A robot's battery slides in through the side wall of its chassis, and something has to close the hole and keep the pack from moving.

Datum is the middle of the opening, on the wall's outer face. The opening is 112 mm wide and runs from the floor to the top. The wall is 3 mm thick and flat from 37 mm below datum to 37 mm above; beyond that it bends. It has M5 threads at 64 mm to each side, 24 mm up and down.

A sheet tunnel on the floor, with 1 mm of play, keeps the pack from moving sideways or up; the hatch has to hold it along its slide. The pack's end lies 3.5 mm behind the datum face. Two foam pads, 20 x 56 x 5 mm, go between, at 28 mm to each side. Two 3.6 mm leads come straight out, 20 mm above datum and 5 mm to each side, through an outlet 18 mm wide and 10 mm high that stands 5 mm off the pack. They must stay on the pack when the opening is uncovered.

The pack weighs 2.9 kg; allow 5 g in transport, or 142 N. Ten a year.

Everything the hatch touches lies in one plane, so a flat plate does the job: 3 mm 5052 aluminium, laser-cut, with no bends. At 148 x 72 mm it overlaps the opening by 18 mm on each side and stays 1 mm short of the wall's bends at top and bottom.

The leads pass through a notch 26 mm wide with a round end, open at the top. A closed hole would trap them, and the hatch could not come off without unthreading the plug.

The notch also makes the weakest section, as only 43 mm of height is left in the middle. Half of the 142 N comes in at each pad, 36 mm from the screws. That is 2.6 N m over 64 mm³, about 40 MPa.

Screwed flat to the wall, the plate squeezes the 5 mm pads to 3.5 mm, which holds the pack without a separate clamp. The 6 mm holes give the M5 screws some play.

CAD program (build123d, mm):

```python
"""Battery hatch. Closes the left wall again, and presses the pack between the pads.

Drawn lying flat, with its origin on the datum: y is up on the robot, z points out of the wall.
FLOOR_Z, HATCH_Z and BATTERY_LEAD_Z are heights above the ground.
"""

from build123d import *

THICK = 3
FLOOR_Z = 32
SHEET_CORNER = 4
FRAME_HOLE = 6  # for M5, with room for the bends' scatter
BATTERY_LEAD_Z = 95
HATCH = (148, 72)
HATCH_Z = FLOOR_Z + 43
HATCH_BOLTS = [(end * 64, rise * 24) for end in (-1, 1) for rise in (-1, 1)]
HATCH_NOTCH = 26  # for the leads, open at the top


def hatch_outline():
    with BuildSketch() as hatch:
        Rectangle(*HATCH)
        with Locations((0, BATTERY_LEAD_Z - HATCH_Z + HATCH_NOTCH / 2)):
            SlotCenterToCenter(HATCH_NOTCH, HATCH_NOTCH, rotation=90, mode=Mode.SUBTRACT)
        fillet([v for v in hatch.vertices() if abs(v.Y) > HATCH[1] / 2 - 1], SHEET_CORNER)
        with Locations(*HATCH_BOLTS):
            Circle(FRAME_HOLE / 2, mode=Mode.SUBTRACT)
    return hatch.sketch


with BuildPart() as hatch:
    extrude(hatch_outline(), amount=THICK, dir=(0, 0, 1))

result = hatch.part
```
